- Joins the grip of a hand lever to the feed tube that it pushes down.
- Datum: the tube's axis at the level of the hopper's rim; forward and up positive, mm.
- Tube: 65 outside. The pusher plate on its foot stands 2 above the cutter's knives when the buffer lands.
- Lug on the tube's front: 6 thick, in the middle plane, top edge at −7, reaching 64 forward. M6 threads at 39 and 54 forward, 20 down.
- Grip: M10 stud, 15 mm of it in the arm, axis 16 up; its face stands 173 forward.
- Hopper rim: crosses under the arm 142 forward. A nylon buffer, 12 across and 4 high on an M6 × 12 stud, must land there and be adjustable for height.
- Load: 150 N down on the grip, 230 forward.
- Wet hands, juice, daily washing; in full view.
- Yearly need: 1,500.

The hand's load bends the arm most where it meets the lug: 150 N × 166 mm = 25 N·m. A bar 26 mm wide and 28.5 mm high carries that at about 7 MPa, so there is strength to spare; the section gives room for the M10 thread and the buffer's hole.

It is cast in A356 aluminium, polished, with its upper edges rounded to 6 mm for the hand.

A heel drops 33.5 mm below the bar, inside the hopper. Its slit, 6.2 mm wide, slides down over the lug until the slit's floor bears on the lug's top edge. The arm's end is cut to the tube's 32.5 mm radius and bears there too. Two countersunk M6 screws hold it and share the bending with these seats.

The bar clears the rim by only 1.5 mm, so the buffer sits in a 4 mm deep recess. Its thread is deeper than the stud, which leaves room to set the height.

The part in CadQuery (millimetres):

```python
"""Front arm. Forward is -x; the brief's datum lies at x = 48, z = 267."""

from math import radians, tan
import cadquery as cq

HOPPER_D = 191
HOPPER_T = 3
TUBE_X = 48
TUBE_D = 65
TUBE_TOP = 301
TONGUE = 6
SLOT_W = 6.2
BUFFER_D = 12
BUFFER_STUD = 12
BUFFER_SEAT = 4
BAR_W, BAR_END, BAR_LOW, BAR_TOP, HEEL_X, HEEL_LOW, HEEL_SLOT = 26, -125, 268.5, 297, -16, 235, 260
FRONT_SCREWS = [(-6, 247), (9, 247)]
ARM_HOLE = 6.6  # ISO 273 for M6
STUD_D = 10
STUD_IN = 15
GRIP_Z, BUFFER_X = (BAR_LOW + BAR_TOP) / 2, (HOPPER_T - HOPPER_D) / 2


def blind(d, depth):
    """A drilled hole along +z, with the drill's point."""
    return (
        cq.Workplane("XZ")
        .polyline([(0, 0), (d / 2, 0), (d / 2, depth), (0, depth + d / 2 / tan(radians(59)))])
        .close()
        .revolve(360, (0, 0), (0, 1))
    )


def tapped(d, core, depth):
    """A blind thread along +z, drilled three pitches deeper."""
    return blind(core, depth + 3 * (d - core)).union(cq.Workplane("XY").circle(d / 2).extrude(depth))


def arm_screw_holes(arm, screws, width):
    """Drills and countersinks an arm from its near side, for ISO 10642 M6."""
    near_side = cq.Workplane("XZ", origin=(0, -width / 2, 0))
    return arm.copyWorkplane(near_side).pushPoints(screws).cskHole(ARM_HOLE, 2 * 6.75, 90, depth=2 * width)


def front_arm_casting():
    arm = (
        cq.Workplane("XZ")
        .polyline([(BAR_END, BAR_TOP), (BAR_END, BAR_LOW), (HEEL_X, BAR_LOW), (HEEL_X, HEEL_LOW), (TUBE_X, HEEL_LOW), (TUBE_X, BAR_TOP)])
        .close()
        .extrude(BAR_W / 2, both=True)
        .edges(cq.selectors.NearestToPointSelector((HEEL_X, 0, BAR_LOW)))
        .fillet(5)
        .faces(">Z")
        .edges("|X")
        .fillet(6)
    )
    arm = (
        arm.edges()
        .filter(lambda e: abs(e.Center().y) > BAR_W / 2 - 0.1 and e.Center().x < HEEL_X + 0.1 and e.Center().z < BAR_LOW + 0.1)
        .fillet(2)
    )
    # its saddle bears on the feed tube
    tube = cq.Workplane("XY", origin=(TUBE_X, 0, HEEL_LOW)).circle(TUBE_D / 2).extrude(TUBE_TOP)
    return arm.cut(tube)


arm = front_arm_casting()
slot = cq.Workplane("XY", origin=(0, -TONGUE / 2, HEEL_SLOT - (BAR_W + 5))).box(
    TUBE_D, SLOT_W, BAR_W + 5, centered=(True, False, False)
)
arm = arm.cut(slot)
arm = arm_screw_holes(arm, FRONT_SCREWS, BAR_W)
arm = arm.cut(tapped(STUD_D, 8.5, STUD_IN + 2).rotate((0, 0, 0), (0, 1, 0), 90).translate((BAR_END, 0, GRIP_Z)))

# the buffer sets the pusher's height; without it the arm meets the rim before the pusher meets the knives
seat = cq.Workplane("XY", origin=(BUFFER_X, 0, BAR_LOW)).circle(BUFFER_D / 2 + 0.5).extrude(BUFFER_SEAT)
arm = arm.cut(seat)
arm = arm.cut(tapped(6, 5, BUFFER_SEAT + BUFFER_STUD + 2).translate((BUFFER_X, 0, BAR_LOW)))

result = arm
```
